All sizes are from the pivot, with x outward and z up.
- The lever carries one shoulder of an inflated body form and tips it by 12°. The same piece, turned round, serves the other side.
- Pivot: a bronze bush, 12 mm outside and 11.8 mm long, turning between flat faces 12.2 mm apart.
- Drive: a 10 mm pin at x = −70, z = 0, which moves 15 mm straight up and back.
- Shoulder: a 2 mm aluminium shell, 138 mm long, sloping down at 16°. Its underside passes z = 47.9 at x = 30 and z = 25.0 at x = 110.
- Load: up to 295 N at the pin, if one shoulder alone resists.
- Steam and hot air up to 150 °C.
- 300 a year.

Steam rules out bare mild steel, and the shell is aluminium, so I cut the lever from 10 mm 5052-H32 plate and weld the shell on. The top edge is cut at 16° from x = 30 to 110, so the shell sits without a jig setting its angle.

The pin moves in a straight line while the lever turns. At 12° its distance from the pivot grows from 70 to 70 / cos 12° = 71.6 mm. A slot 15 mm long and 10.2 mm high lets the pin run from 68 to 73 mm.

The plate is thinner than the bush, so the bush stands proud and the lever never rubs on its neighbours. Around the 12 mm bore the arm is 30 mm deep. There 295 N × 70 mm = 20.7 N m gives 15 MPa, which leaves plenty in hand when hot.

The part in CadQuery (millimetres):

```python
"""Shoulder lever."""

import math
import cadquery as cq

SHOULDER_X = 70
HORN_T = 10
SHOULDER_SLOPE, SHOULDER_TOP = 16, (2, 58)  # from the pivot


def horn_top(x):
    return (x, SHOULDER_TOP[1] - 2 / math.cos(math.radians(SHOULDER_SLOPE)) - (x - SHOULDER_TOP[0]) * math.tan(math.radians(SHOULDER_SLOPE)))


def make_shoulder_lever():
    lever = (
        cq.Workplane("XZ")
        .polyline([(-SHOULDER_X - 17, -15), (20, -15), (110, 10), horn_top(110), horn_top(30), (10, 15), (-SHOULDER_X - 17, 15)])
        .close()
        .extrude(HORN_T / 2, both=True)
        .edges("|Y")
        .filter(lambda e: e.Center().x < 25)
        .fillet(10)
    )
    openings = (
        cq.Workplane("XZ")
        .circle(12 / 2)
        .moveTo(-SHOULDER_X - 0.5, 0)
        .slot2D(15, 10.2)
        .extrude(HORN_T, both=True)
    )
    return lever.cut(openings)


result = make_shoulder_lever()
```
